Directly in front of a servo's motor sits a double gear that idles on a 0.78 mm steel stub at up to 9,000 rpm, with 0.02 N·m at stall. Take the upper face of the shim under it as zero; a second shim lies at 2.7 mm, both 2 mm across. The motor's pinion (module 0.15, 10 teeth, 20°, shift +0.45) stands 4.275 mm away from 0.2 to 1.2, and the motor's 2.8 mm nose there rises to 0.1. The gear reduces this 4.8 : 1 and drives a 61-tooth wheel (module 0.15, 20°, shift −0.5) at 5.4 mm centres, between 1.5 and 2.5, by 61 : 11. Up to 1.5 the well is 7.7 mm across, above that 2.8 mm. We hob nothing finer than module 0.3 and need 5,000 a year.

Both sets of teeth are below our hobs' range, so I have wheel and pinion metal injection moulded as one piece. That also saves a joint: the 11-tooth pinion has only 0.31 mm of wall between its roots and the bore, too little to press anything onto.

The wheel has 48 teeth, is 7.2 mm across and 0.7 mm thick. A hub 2.2 mm across and 0.4 mm high lifts it over the motor's nose; without it the wheel would touch. It then runs inside the length of the motor's pinion and 0.35 mm under the next wheel. The small pinion rises past that wheel's full width.

Over all the gear is 2.6 mm long, with 0.05 mm of float at each shim. The bore is reamed to 0.8 mm, for 0.02 mm of play on the stub. Stainless 420, hardened to 50 HRC, resists wear at this speed.

CAD program (CadQuery, mm):

```python
"""First gear. z = 0 is the hub's lower face, 0.05 above the shim's upper face, which is the brief's zero."""

import math
import cadquery as cq

MESHES = [(0.15, 10, 48, 4.275), (0.15, 11, 61, 5.4), (0.3, 8, 28, 5.4), (0.3, 9, 33, 6.3)]
TOOTH_FORMS = [(20, 0.45, 0.9, 0.04), (20, 0.5, 0.95, 0.04), (25, 0.35, 0.85, 0.02), (25, 0.4, 0.85, 0.025)]
DEDENDUM, TIP_CLEARANCE = 1.25, 0.3  # in modules
FLOAT = 0.05
STUB_D = 0.8
FIRST_FACE, FIRST_HUB_D, FIRST_HUB_L, FIRST_L = 0.7, 2.2, 0.4, 2.6


def polar(r, degrees):
    return r * math.cos(math.radians(degrees)), r * math.sin(math.radians(degrees))


def involute(angle):
    return math.tan(angle) - angle


def gear_outline(module, teeth, pressure_angle, shift, tip, backlash=0.0):
    """Involute spur teeth with fully rounded roots, out to the radius tip, the first one on x."""
    alpha, pitch, step = math.radians(pressure_angle), module * teeth / 2, 360 / teeth
    base, root = pitch * math.cos(alpha), pitch + module * (shift - DEDENDUM)

    def half(r):  # half the angle that a tooth fills at this radius
        thickness = math.pi / 2 + 2 * shift * math.tan(alpha) - backlash / module
        return math.degrees(thickness / teeth + involute(alpha) - involute(math.acos(min(base / r, 1))))

    foot = max(base, root + 0.4 * root * math.radians(step - 2 * half(root + module / 2)))
    middle = foot + 0.4 * (tip - foot)
    outline = cq.Workplane("XY").moveTo(*polar(foot, -half(foot)))
    for k in range(teeth):
        a = k * step
        outline = (
            outline.threePointArc(polar(middle, a - half(middle)), polar(tip, a - half(tip)))
            .lineTo(*polar(tip, a + half(tip)))
            .threePointArc(polar(middle, a + half(middle)), polar(foot, a + half(foot)))
            .threePointArc(polar(root, a + step / 2), polar(foot, a + step - half(foot)))
        )
    return outline.close()


def pinion_form(mesh):
    """Module, teeth, pressure angle, shift, tip radius and backlash."""
    (module, teeth, *_), (angle, shift, addendum, _) = MESHES[mesh], TOOTH_FORMS[mesh]
    return module, teeth, angle, shift, module * (teeth / 2 + shift + addendum), 0


def wheel_form(mesh):
    """The same for the wheel, which is shifted to suit its pinion at their centre distance."""
    (module, pinion, teeth, centres), (angle, pinion_shift, _, backlash) = MESHES[mesh], TOOTH_FORMS[mesh]
    alpha = math.radians(angle)
    working = math.acos(module * (pinion + teeth) / 2 * math.cos(alpha) / centres)
    shift = (pinion + teeth) * (involute(working) - involute(alpha)) / (2 * math.tan(alpha)) - pinion_shift
    return module, teeth, angle, shift, centres - module * (pinion / 2 + pinion_shift - DEDENDUM + TIP_CLEARANCE), backlash


wheel = (
    gear_outline(*wheel_form(0))
    .extrude(FIRST_FACE)
    .rotate((0, 0, 0), (0, 0, 1), 180 / MESHES[0][2])
    .translate((0, 0, FIRST_HUB_L))
)
pinion = gear_outline(*pinion_form(1)).extrude(FIRST_L - FIRST_HUB_L).translate((0, 0, FIRST_HUB_L))

result = (
    cq.Workplane("XY")
    .circle(FIRST_HUB_D / 2)
    .extrude(FIRST_HUB_L)
    .union(wheel)
    .union(pinion)
    .faces(">Z")
    .workplane(origin=(0, 0, FIRST_L))
    .cskHole(STUB_D, STUB_D + 2 * FLOAT, 90)
)
```
